The front of a tilting shoe rack, one of two in a cabinet. Positions are (sideways, up) in mm from the middle of the flap, level with the rack's axis.

- The opening is 494 wide. The next edge above is at 309, and the one below the upper flap at -143. Gaps may not exceed 4.
- The axis is 25 behind the cabinet's front plane, with which the flap is flush. The rack opens 58°, top outward.
- End brackets are fixed behind it with 3.5 x 15 screws through 4 mm tabs, at (±228.5, -60), (±228.5, 50) and (±228.5, 160).
- A strike plate is held by a 3 x 12 screw at (222.5, 252), on the rear.
- A hand opens it, but nothing may project. There are 25 mm free behind it.
- Load when open: 200 N down anywhere on the upper edge.
- Damp cloths; 40,000 a year.

With nothing allowed to project, the grip has to be cut into the flap. A notch in the middle of the top edge, 22 mm deep and 124 mm wide at its flat base, lets the fingers hook behind. Its ends slope at 50° with 20 mm radii, which a router cutter follows easily.

Those curves would be awkward to edge-band, so the flap is 15 mm MDF, routed from both faces, primed and lacquered. Its screw pilots are 12 mm deep, which leaves 3 mm behind the visible face. In the worst case the uppermost screw of one bracket is pulled with about 200 N.

At 489 x 446 mm the flap has 2.5 mm beside it, 3 mm above and at least 3 mm below. The lower gap matters most: the lower front corner dips almost 2 mm as it swings inward. The edges of both faces are rounded to 1.5 mm, which helps it past its neighbour and holds lacquer better than a sharp corner.

CAD program (CadQuery, mm):

```python
"""Flap. Lies on its inner face; the origin is level with the rack's axis."""

from math import radians, tan
import cadquery as cq

height = 1000
opening = 494                            # between the sides
top_t = 22
edge_r = 1.5                             # round the edges of both faces
flap_low, gap, side_gap = 80, 3, 2.5
flap_t = 15
notch_w, notch_depth, notch_slope, notch_r = 180, 22, 50, 20
pilot_d = 2.5
pilot_depth = 12
small_pilot = 2
pivot_up = 140
tab_hole_h = 16
tab_heights = (-60, 50, 160)
catch_down = 54
strike_in = 22
hands = (-1, 1)                          # left, right
under_top = height - top_t
flap_w, flap_h = opening - 2 * side_gap, (under_top - flap_low) / 2 - gap
flap_top = flap_h - pivot_up
catch_up = flap_top - catch_down


def bore(places, d, deep):
    return cq.Workplane("XY").pushPoints(places).circle(d / 2).extrude(deep)


tab_screws = [(s * (flap_w / 2 - tab_hole_h), z) for s in hands for z in tab_heights]
strike_screw = (flap_w / 2 - strike_in, catch_up)


def flap_outline():
    run = notch_depth / tan(radians(notch_slope))
    return [
        (-flap_w / 2, -pivot_up),
        (flap_w / 2, -pivot_up),
        (flap_w / 2, flap_top),
        (notch_w / 2, flap_top),
        (notch_w / 2 - run, flap_top - notch_depth),
        (run - notch_w / 2, flap_top - notch_depth),
        (-notch_w / 2, flap_top),
        (-flap_w / 2, flap_top),
    ]


outline = flap_outline()
flap = (
    cq.Workplane("XY")
    .polyline(outline)
    .close()
    .extrude(flap_t)
    .edges("|Z")
    .filter(lambda e: abs(e.Center().x) < notch_w)
    .fillet(notch_r)
    .faces("<Z or >Z")
    .edges()
    .fillet(edge_r)
    .cut(bore(tab_screws, pilot_d, pilot_depth))
    .cut(bore([strike_screw], small_pilot, pilot_depth))
)

result = flap
```
